- One side wall of an open-topped pocket in which a hand control stands, behind an electronics box.
- Datum: the box's rear face, the column's mid-plane and the pocket's underside.
- The box offers M3 screws through its face, 45 mm from the mid-plane, 29 and 149 mm up.
- The pocket's floor has an upstand whose front face is 63.8 mm from the box. It carries an M3 nut 42 mm from the mid-plane and 12 mm up.
- The hand control is 94 wide, 36 thick and 172 mm long, weighs about 0.5 kg and stands in front of a 25 mm square column that touches the box.
- Nothing may stand further than 53 mm from the mid-plane, the box's own half width.
- Hands reach in and out all day; surfaces are wiped. 300 a year.

A wall that turns in at both ends is a simple job for a laser and a press brake, so it is 1.5 mm DC01, folded twice at R1.5 and coated.

The outer face stands at the full 53 mm, leaving 51.5 mm inside for a control that needs 47. The wall is 67.5 mm deep, so above the floor's upstand the control has 41 mm between column and lip for its 36 mm. Lower down the lip's screw sets the depth: it has 4.7 mm of lip, gap, upstand and nut to pass, so it is an M3 x 5 that ends 3.5 mm behind the lip and leaves 37.5 mm. A wall 65.5 mm deep would suit the upstand at 63.8 mm, but would leave 35.5 mm, 0.5 mm too little for the control to reach the floor. The floor's designer is therefore asked to move the upstand out by 2 mm, to 65.8 mm from the box, and the opposite lip by the same 2 mm. Until that is agreed the wall must not be made: with the upstand at 63.8 mm the lip would stand 2.2 mm off it, and the screw would reach only 1.3 mm into upstand and nut, too little to hold.

The rear tab lies on the box and carries two pressed-in M3 nuts, as the screws come from inside the box. The front lip passes 0.2 mm in front of the moved upstand and has a 3.4 mm hole for the screw that joins them.

At the back the wall is 166 mm high, to hold a long control upright. It slopes to 105 mm at the front, where the hand takes hold. The lip's upper corner is rounded to R8, and the edges are deburred before coating.

The part in OpenSCAD (millimetres):

```openscad
// Pocket side. x points to the box, whose rear face is at x = 12.5; the column's mid-plane is y = 0 and the pocket's underside z = 211.

$fn = 96;

M3_CLEARANCE = 3.4;
CLINCH_HOLE = 4.2;  // for M3 self-clinching nuts and standoffs
COLUMN = 25;
SHEET = 1.5;
BEND_R = 1.5;
BOX_W = 106;
BOX_Z = 211;
BOX_BACK = COLUMN / 2;
POCKET_FRONT = -55;  // the front leaves the control 37.5 mm between column and lip screw
POCKET_LOW = 316;
POCKET_HIGH = 377;
POCKET_SLOT = 38;
POCKET_TAB = 14;
POCKET_SCREWS_Y = 45;
POCKET_SCREWS_Z = [240, 360];
LIP_SCREW = [42, 223];
CORNER_R = 8;
eps = 0.01;

low = BOX_Z;
side = (BOX_W - SHEET) / 2;
curve = SHEET + BEND_R;

// Rounded outline of the pocket, moved inwards by inset.
module outline(inset) {
    offset(r = curve - inset)
        offset(delta = -curve)
            translate([POCKET_FRONT, 0])
                square([BOX_BACK - POCKET_FRONT, BOX_W / 2]);
}

// Section of the bent sheet: front, side and rear tab.
module plan() {
    difference() {
        outline(0);
        outline(SHEET);
        translate([POCKET_FRONT - eps, -eps])
            square([BOX_BACK - POCKET_FRONT + 2 * eps, POCKET_SLOT / 2 + eps]);
        translate([0, -eps])
            square([BOX_BACK + eps, side - POCKET_TAB + eps]);
    }
}

// A hole along x through the sheet whose lower x face is at x.
module drilled(d, x, y, z) {
    translate([x - eps, y, z])
        rotate([0, 90, 0])
            cylinder(d = d, h = SHEET + 2 * eps);
}

module slope() {
    rotate([90, 0, 0])
        linear_extrude(2 * BOX_W, center = true)
            polygon([
                [POCKET_FRONT - eps, POCKET_LOW],
                [POCKET_FRONT + curve, POCKET_LOW],
                [BOX_BACK - curve, POCKET_HIGH],
                [BOX_BACK - curve, POCKET_HIGH + eps],
                [POCKET_FRONT - eps, POCKET_HIGH + eps]
            ]);
}

// Rounds the front's upper corner at the slot.
module corner() {
    translate([POCKET_FRONT - eps, POCKET_SLOT / 2 + CORNER_R, POCKET_LOW - CORNER_R])
        rotate([90, 0, 90])
            linear_extrude(SHEET + 2 * eps)
                difference() {
                    translate([-CORNER_R - eps, 0])
                        square(CORNER_R + eps);
                    circle(CORNER_R);
                }
}

difference() {
    translate([0, 0, low])
        linear_extrude(POCKET_HIGH - low)
            plan();
    slope();
    corner();
    for (z = POCKET_SCREWS_Z)
        drilled(CLINCH_HOLE, BOX_BACK - SHEET, POCKET_SCREWS_Y, z);
    drilled(M3_CLEARANCE, POCKET_FRONT, LIP_SCREW[0], LIP_SCREW[1]);
}
```
